A frame-mounted electronics box, built 600 times a year for cleanrooms, needs this part to close the top and both ends of an open channel 289 mm long, 68 mm wide inside and 67.5 mm deep from its floor. Measured from mid-length and up from that floor, M3 screws arrive through the channel's rear wall at (0, 58.5), (±110, 58.5) and (±135.5, 15), and none may enter the front wall; behind that front wall stand a socket flange from x −133.4 to −102.6, 51.3 high, a power inlet from 65.7 to 94.3, 46.8 high, and a switch from 117.6 to 130.4, 58 high, while a transformer inside reaches 59.5. Someone may lean on the front edge with 150 N, and the surface is wiped with diluted isopropanol.

With screws only at the rear, the front edge has to carry a hand by itself. I fold the part from 2 mm 5052-H32, laser-cut and powder-coated, 288 × 67.5 × 67 mm, which leaves 0.5 mm to the channel's front wall, to each end and to the rim.

Two 8 mm feet, turned in from the ends, stand on the floor. The rear flanges are 15 mm deep and take clinch nuts in five 4.2 mm holes, set 8.5 mm from the outer faces to stay off the bends.

The front flange is 8 mm deep near its ends, to pass the socket and switch, and 18 mm in the middle, just above the inlet. At mid-edge, 150 N over 288 mm gives 10,800 N·mm; the deep flange alone sees 100 MPa. Where it steps down to 8 mm, a hand gives 189 MPa on the flange alone, above the 160 MPa yield. The top helps there, but that spot needs a press test.

Corner reliefs of 4.2 mm and 1 mm mitre gaps let the flanges fold. The reliefs stay open.

The model, in FreeCAD:

```python
"""Cover. Origin on the outside of the top, in the plane of the rear flanges."""

import math

import FreeCAD as App
import Part
from FreeCAD import Vector

LENGTH, HEIGHT, WIDTH = 289, 70, 73
SHEET = 2.5
PANEL_BACK = WIDTH - SHEET
COVER_SHEET = 2
SEAM = 0.5  # takes the scatter of the bends and the coats
COVER_END, COVER_TOP = LENGTH / 2 - SEAM, HEIGHT - SEAM
COVER_H, COVER_W = COVER_TOP - SHEET, PANEL_BACK - SHEET - SEAM
FLANGE, FLANGE_HOLE = 15, 8.5
LIP = 8  # the feet and the front flanges, which pass the serial socket and the breaker
APRON_L, APRON_H, APRON_SLOPE = 228, 10, 25  # between those two the flange is deeper, and carries the top
RELIEF, MITRE_GAP = 2 * COVER_SHEET + 0.2, 1
COVER_SCREW_PITCH, END_SCREW_DROP = 110, 52
COVER_HOLES = [(i * COVER_SCREW_PITCH, -FLANGE_HOLE) for i in (-1, 0, 1)]
COVER_HOLES += [(side * (COVER_END - FLANGE_HOLE), -END_SCREW_DROP) for side in (-1, 1)]
CLINCH = {3: (4.2, 6.3, 1.5), 4: (5.4, 7.9, 2)}  # by thread: shank, body, height


def rounded_box(inset, radius):
    box = Part.makeBox(
        2 * (COVER_END - inset),
        COVER_H - 2 * inset,
        COVER_W - 2 * inset,
        Vector(-COVER_END + inset, -COVER_H + inset, inset),
    )
    return box.makeFillet(radius, box.Edges)


def cover_opening(flange):
    """What is cut from a side of the cover to leave three mitred flanges, with a relief at each end."""
    half = COVER_END - flange
    opening = Part.makeBox(2 * half, COVER_H, RELIEF, Vector(-half, -flange - COVER_H, 0))
    parts = []
    for side in (-1, 1):
        corner = Vector(side * COVER_END, 0, 0)
        mitre = Part.makeBox(4 * flange, MITRE_GAP, RELIEF, Vector(-2 * flange, -MITRE_GAP / 2, 0))
        parts.append(mitre.rotated(Vector(0, 0, 0), Vector(0, 0, 1), side * 45).translated(corner))
        parts.append(Part.makeBox(2 * RELIEF, 2 * RELIEF, RELIEF, corner - Vector(RELIEF, RELIEF, 0)))
    end = COVER_END + RELIEF
    parts.append(Part.makeBox(2 * end, 2 * RELIEF, RELIEF, Vector(-end, -COVER_H - RELIEF, 0)))
    return opening.multiFuse(parts).removeSplitter()


def cover_apron():
    wide = APRON_L / 2
    narrow = wide - APRON_H / math.tan(math.radians(APRON_SLOPE))
    points = [
        Vector(-wide, 0, 0),
        Vector(-narrow, -APRON_H, 0),
        Vector(narrow, -APRON_H, 0),
        Vector(wide, 0, 0),
        Vector(-wide, 0, 0),
    ]
    return Part.Face(Part.makePolygon(points)).extrude(Vector(0, 0, RELIEF))


cover = rounded_box(0, 2 * COVER_SHEET).cut(rounded_box(COVER_SHEET, COVER_SHEET))

cover = cover.cut(cover_opening(FLANGE))
for x, y in COVER_HOLES:
    cover = cover.cut(Part.makeCylinder(CLINCH[3][0] / 2, RELIEF, Vector(x, y, 0)))

front = cover_opening(LIP).cut(cover_apron().translated(Vector(0, -LIP, 0)))
cover = cover.cut(front.translated(Vector(0, 0, COVER_W - RELIEF)))

# open between the feet
foot = COVER_END - LIP
cover = cover.cut(Part.makeBox(2 * foot, 2 * RELIEF, COVER_W, Vector(-foot, -COVER_H - RELIEF, 0)))

result = cover.removeSplitter()
Part.show(result)
```
